A belt drive's cover has an opening in its floor, through which the large pulley dips. This part encloses what hangs below. Datums: the pulley's axis, and the cover's inner edge, from which depths run outward.

- The cover's floor is 1 mm below the axis; its opening is 248 wide, centred, and 155.5 deep.
- Pulley: 148 mm diameter, at depths 50 to 79.
- A mounting plate 238 wide reaches 90 below the axis, to depth 18.
- Twelve leads, up to 13 mm thick, rise in a row 100 mm to one side of the axis, at depths 27 to 142. The cover comes off outward with the leads in place.
- A separate flat plate closes the outer end.
- Nothing else lies within 150 below the axis.
- Motor heat must escape; fingers must stay out. Wood dust. 150 a year.

With the outer end closed by a plate and the top by the cover, a U of folded sheet is all that remains: two walls and a floor from one blank with two bends. It is 2 mm DC01, which folds and welds well, laser-cut and powder coated with the cover.

Outside it is 252 mm wide, so the walls' inner faces line up with the 248 mm opening. It is 95 mm high, so the floor passes 4 mm under the mounting plate and about 20 mm under the pulley. The depth is the opening's 155.5 mm.

The leads pass through a notch in the floor, 28 mm wide and 148 deep, with room for a rubber grommet round them. It is open at the inner edge, so the cover slides off outward and the leads stay plugged in. That leaves a 7.5 mm bridge at the outer end.

Seven slots of 70 x 6 mm in the floor let air in. They are too narrow for a finger and lie 35 mm from the notch.

CAD program (build123d, mm):

```python
"""Left pulley box. z = 0 is its top edge, under the cover's floor and 1 mm below the pulley's axis;
x = 0 is in line with that axis, and y runs outward from the cover's inner edge."""

import math
from itertools import pairwise
from typing import NamedTuple
from build123d import *

Z = Vector(0, 0, 1)
SHEET = 2  # covers and panels
STOCK = 3  # at least, on seats and joint faces, which are milled after welding
DATUM = 3.5
SEAT_BAR = 22
SEAT = SEAT_BAR - STOCK - DATUM


class Guide(NamedTuple):
    """A profile rail with its square block, ISO 12090."""

    rail_wide: float
    rail_high: float
    screw: int
    sink: float
    wide: float
    high: float
    long: float
    body: float
    gap: float
    across: float
    along: float
    thread: float


BED_SIDE = 820
HG25 = Guide(23, 22, 6, 9, 48, 40, 84, 58, 5.5, 35, 35, 8)
Y_SEAT_FACE = BED_SIDE + SEAT
SADDLE_IN = Y_SEAT_FACE + HG25.high
SHIELD_FOOT = 565
COVER_IN = SADDLE_IN + 2
BOX_HALF, BOX_FOOT, BOX_NOTCH, BOX_NOTCH_DEEP = 126, 470, (-114, -86), 148
UPRIGHT_OUT = 1035
VENT, VENT_PITCH = (70, 6), 16  # slots too narrow for a finger


def slope(angle):
    return math.tan(math.radians(angle))


def block(x, y, z, mode=Mode.ADD):
    """A box between pairs of limits."""
    with Locations((min(x), min(y), min(z))):
        Box(abs(x[1] - x[0]), abs(y[1] - y[0]), abs(z[1] - z[0]), align=Align.MIN, mode=mode)


def fold(plane, path, spans, thick=SHEET):
    """Sheet folded along a path in the plane, metal on its left, inside radii of one thickness.
    spans: from where to where it reaches along the plane's normal; one pair, or one for each point."""
    points = [Vector(p) for p in path]
    spans = spans if isinstance(spans, list) else [spans] * len(points)
    ways = [(b - a).normalized() for a, b in pairwise(points)]
    turns = [0, *(round(math.degrees(math.atan2(a.cross(b).Z, a.dot(b))), 9) for a, b in pairwise(ways)), 0]
    radii = [2 * thick if angle > 0 else -thick for angle in turns]
    setback = [abs(radius * slope(angle / 2)) for radius, angle in zip(radii, turns)]
    strips = []
    for k, way in enumerate(ways):
        a, b, left = points[k] + way * setback[k], points[k + 1] - way * setback[k + 1], Z.cross(way)
        end = [b + Z * v for v in spans[k + 1]]
        strips.append(Solid.extrude(Face(Wire.make_polygon([a + Z * spans[k][0], *end, a + Z * spans[k][1]])), left * thick))
        if angle := turns[k + 1]:
            section = Face(Wire.make_polygon([*end, end[1] + left * thick, end[0] + left * thick]))
            strips.append(Solid.revolve(section, abs(angle), Axis(b + left * radii[k + 1], Z * math.copysign(1, angle))))
    add([strip.moved(plane.location) for strip in strips])


def vents(plane, middles, count):
    """Rows of slots through sheet that lies on the plane."""
    with BuildSketch(plane) as slots:
        with Locations(middles):
            with GridLocations(VENT_PITCH, 0, count, 1):
                SlotOverall(*VENT, rotation=90)
    extrude(slots.sketch, amount=SHEET, mode=Mode.SUBTRACT)


lead_notch = True

high, deep = SHIELD_FOOT - BOX_FOOT, UPRIGHT_OUT - SHEET - COVER_IN
with BuildPart() as piece:
    fold(Plane.XZ, [(-BOX_HALF, 0), (-BOX_HALF, -high), (BOX_HALF, -high), (BOX_HALF, 0)], (-deep, 0))
    vents(Plane.XY.offset(-high), [(0, deep / 2)], 7)
    if lead_notch:
        block(BOX_NOTCH, (0, BOX_NOTCH_DEEP), (-high, SHEET - high), Mode.SUBTRACT)

result = piece.part
```
